- Leads air from two hoses into a reversible vane motor; either hose may be the supply, at up to 7 bar.
- Datum: the front face, on a gasket. Angles count from a 2.5 mm dowel at radius 14.25, which stands 2.05 mm out of the gasket.
- Air openings in the gasket: two arcs at radius 13.25, 4.5 wide, centred at +60° and -60°, each open from 34° to 86°.
- A rotor nut, 8 across flats, spins on the axis; its thread ends 7.05 mm behind the datum. Air that leaks past the bearing there must escape.
- A clamping ring of 32 mm bore, chamfered 0.3 mm at its ends, surrounds the block from 4 to 26.55 mm behind the datum. Its front end pushes forward with about 2.8 kN.
- The housing bore round the front end is 34 mm.
- Hoses: G1/8, screwed in from behind, each needing a flat 15 mm sealing face.
- Oiled air; 300 a year.

Both ports have to fit inside a 32 mm ring, and that settles the layout. The block is 31.8 mm across, with the ports on a diameter, 16.2 mm apart. Their 15 mm sealing faces then miss each other by 1.2 mm and just reach the edge chamfer.

It is turned from 6061-T6 bar, drilled and tapped, and anodised. A 33.97 mm flange, 4 mm thick, takes the clamping ring; 2.8 kN on its 72 mm² shoulder is about 39 MPa.

The ports sit nearer the axis than the air openings. A 5 mm passage therefore slants from each port's floor to its opening, about 24° off the axis.

An 11 mm recess, 8 mm deep, clears the spinning nut. A 3 mm vent leads from it to the rear face, beside the sealing faces. The dowel hole is 2.6 mm wide and 2.35 mm deep, so the dowel never bottoms. At 27.05 mm long, the block stands 0.5 mm proud of the ring.

The model, in OpenSCAD:

```openscad
// Port block.

$fn = 96;

FRONT_L = 29;
BARREL_L = 72;
MOTOR_L = 91;
CAP_L = 15;
CAP_GAP = 0.5;  // the clamping ring's head stands clear of the housing's end, so that the ring always clamps the block
EDGE = 0.3;  // broken edges, small lead-ins
LEAD = 0.5;  // lead-in of seats and spigots
CARTRIDGE_D = 34;
CARTRIDGE_PLAY = 0.03;
CARTRIDGE_AT = 18.5;  // the shoulder in the housing against which the clamped parts rest
SEAL_NOSE_L = 3.5;
SEAL_W = 4;  // rotary shaft seal 8 x 22 x 4, in the front bearing's bore
SEAL_CLEAR = 0.5;
CYLINDER_L = 40;
FRONT_BEARING = [8, 22, 7, 12.5];  // 608-2Z, C3 play for its two tight seats
REAR_BEARING = [6, 19, 6, 10.2];  // 626-2Z, C3
FRONT_WEB = 4;
REAR_WEB = 3;
KIDNEY_R = 13.25;
DOWEL_D = 2.5;
DOWEL_R = 14.25;
DOWEL_IN = 4.5;
DOWEL_PLAY = 0.1;
REAR_DOWEL_L = 16;
GASKET_T = 0.5;
GASKET_SQUEEZE = 0.05;
BLOCK_D = 31.8;
BLOCK_FLANGE_L = 4;
BLOCK_PROUD = 0.5;
PORT_THREAD = 9.728;
PORT_DRILL = 8.8;
PORT_THREAD_L = 10;
PORT_DEPTH = 13;
PORT_FACE_D = 15;  // the flat sealing face round a G1/8 port, ISO 1179-1
PORT_ANGLE = 90;
PASSAGE_ANGLE = 70;
PASSAGE_D = 5;
NUT_ROOM_D = 11;
NUT_ROOM_L = 8;
VENT_D = 3;
VENT_R = 4.5;
MOTOR_Y = FRONT_L + BARREL_L;
CAP_Y = MOTOR_Y + MOTOR_L + CAP_GAP;
FRONT_PLATE_T = FRONT_WEB + FRONT_BEARING[2] + SEAL_CLEAR + SEAL_W;
REAR_PLATE_T = REAR_WEB + REAR_BEARING[2];
CYLINDER_Y = MOTOR_Y + CARTRIDGE_AT - SEAL_NOSE_L + FRONT_PLATE_T;
REAR_PLATE_Y = CYLINDER_Y + CYLINDER_L;
GASKET_Y = REAR_PLATE_Y + REAR_PLATE_T;
BLOCK_Y = GASKET_Y + GASKET_T - GASKET_SQUEEZE;
BLOCK_L = CAP_Y + CAP_L + BLOCK_PROUD - BLOCK_Y;
PLATE_D = CARTRIDGE_D - CARTRIDGE_PLAY;
PORT_R = (BLOCK_D - PORT_FACE_D) / 2 - EDGE;
DRILL_POINT = 0.5 / tan(59);  // height of a twist drill's point per diameter
BLOCK_DOWEL_DEPTH = REAR_DOWEL_L - DOWEL_IN - (BLOCK_Y - REAR_PLATE_Y) + EDGE;
VENT_L = BLOCK_L - NUT_ROOM_L + LEAD;
eps = 0.01;

function polar(r, degrees) = [r * cos(degrees), r * sin(degrees)];

// A turned piece from its half section, given as diameters and heights.
module turned(outline) {
    rotate_extrude()
        polygon([for (p = outline) [p[0] / 2, p[1]]]);
}

module outside() {
    turned([
        [0, 0],
        [PLATE_D - 2 * EDGE, 0],
        [PLATE_D, EDGE],
        [PLATE_D, BLOCK_FLANGE_L],
        [BLOCK_D, BLOCK_FLANGE_L],
        [BLOCK_D, BLOCK_L - EDGE],
        [BLOCK_D - 2 * EDGE, BLOCK_L],
        [0, BLOCK_L]
    ]);
}

module port() {
    turned([
        [0, BLOCK_L - PORT_DEPTH - PORT_DRILL * DRILL_POINT],
        [PORT_DRILL, BLOCK_L - PORT_DEPTH],
        [PORT_DRILL, BLOCK_L - PORT_THREAD_L],
        [PORT_THREAD, BLOCK_L - PORT_THREAD_L],
        [PORT_THREAD, BLOCK_L - EDGE],
        [PORT_THREAD + 2 * EDGE, BLOCK_L],
        [PORT_THREAD + 2 * EDGE, BLOCK_L + eps],
        [0, BLOCK_L + eps]
    ]);
}

// A bore of length l that starts at a point and heads for another.
module bore_towards(start, target, d, l) {
    v = target - start;
    translate(start)
        rotate([0, acos(v[2] / norm(v)), atan2(v[1], v[0])])
            cylinder(d = d, h = l);
}

module dowel_hole() {
    r = (DOWEL_D + DOWEL_PLAY) / 2;
    translate([0, 0, -eps]) {
        cylinder(r = r, h = BLOCK_DOWEL_DEPTH + eps);
        cylinder(r1 = r + EDGE + eps, r2 = 0, h = r + EDGE + eps);
    }
}

difference() {
    outside();

    translate([0, 0, -NUT_ROOM_L])
        cylinder(d = NUT_ROOM_D, h = 2 * NUT_ROOM_L);

    for (way = [1, -1]) {
        at = polar(PORT_R, way * PORT_ANGLE);
        kidney = polar(KIDNEY_R, way * PASSAGE_ANGLE);

        // forward and reverse port, G1/8
        translate(at)
            port();

        // from each kidney to its port's floor
        bore_towards([at[0], at[1], BLOCK_L - PORT_DEPTH], [kidney[0], kidney[1], 0], PASSAGE_D, BLOCK_L);
    }

    // what leaks past the rear bearing leaves here
    translate([-VENT_R, 0, BLOCK_L - VENT_L])
        cylinder(d = VENT_D, h = VENT_L + eps);

    translate([DOWEL_R, 0, 0])
        dowel_hole();
}
```
